Four of these tie the two frame rails of a 4 t tractor together, so forty are needed a year. One design serves all four places.

From the centreline and the floor:
- The rails' inner faces are at x = ±172. Their edges are at z = 520 and 936.5.
- A shelf with 720 kg of batteries lies on the upper edges. Over potholes the load triples, and each crossmember may take a quarter of it, 5.3 kN.
- It must keep the rails upright and square.
- Services run lengthwise through it: two 32 mm hoses at (±65, 662), 12 mm hoses whose outer side reaches x = 122 near z = 730, 18 mm hoses at (±71, 858), and an 18 mm cable with 540 V at (0, 880).
- Mud and wash water reach it.

To hold two deep rails square, the piece should join them over their full height. A plate 344 mm wide and 416.5 mm high does that with one long weld on each side. Two separate tubes would leave the rails' middles free and need more fitting. I cut it from 12.7 mm S355; it is painted after welding.

The services need a way through, so there is a window 264 mm wide and 290 mm high, centred at z = 755. It leaves 40 mm at each side, 36.5 mm above and 90 mm below. Its corners are rounded at 88 mm: they stiffen the frame round the window, yet the outermost hoses still pass.

The strip above the window is the weakest place. With 5.3 kN in the middle of its 264 mm, held at both ends, the moment is 5,300 x 264 / 8 = 175 Nm. On 12.7 x 36.5 mm that is 62 N/mm², far below yield.

A smaller window would spare more steel but is too tight: at 250 x 280 mm, centred at z = 750, the 540 V cable has only 1 mm to its upper edge and the outermost 12 mm hose 3 mm to its side, so both can chafe through on the steel. The window I chose gives them 11 and 10 mm.

The part in CadQuery (millimetres):

```python
"""Crossmember, drawn lying flat: x runs across the tractor, y is the height above the floor, and z goes through the plate."""

import cadquery as cq

SHELF_Z = 946
T10 = 9.53
T13 = 12.7
DECK_T = T10
RAIL_X = 172
RAIL_LOW = 520
RAIL_TOP = SHELF_Z - DECK_T

thick = T13
x, y, length, width = 0, 755, 264, 290

plate = (
    cq.Workplane("XY")
    .center(0, (RAIL_LOW + RAIL_TOP) / 2)
    .rect(2 * RAIL_X, RAIL_TOP - RAIL_LOW)
    .extrude(thick)
)

slot = (
    cq.Workplane("XY")
    .center(x, y)
    .rect(length, width)
    .extrude(thick)
    .edges("|Z")
    .fillet(min(length, width) / 3)
)

result = plate.cut(slot)
```
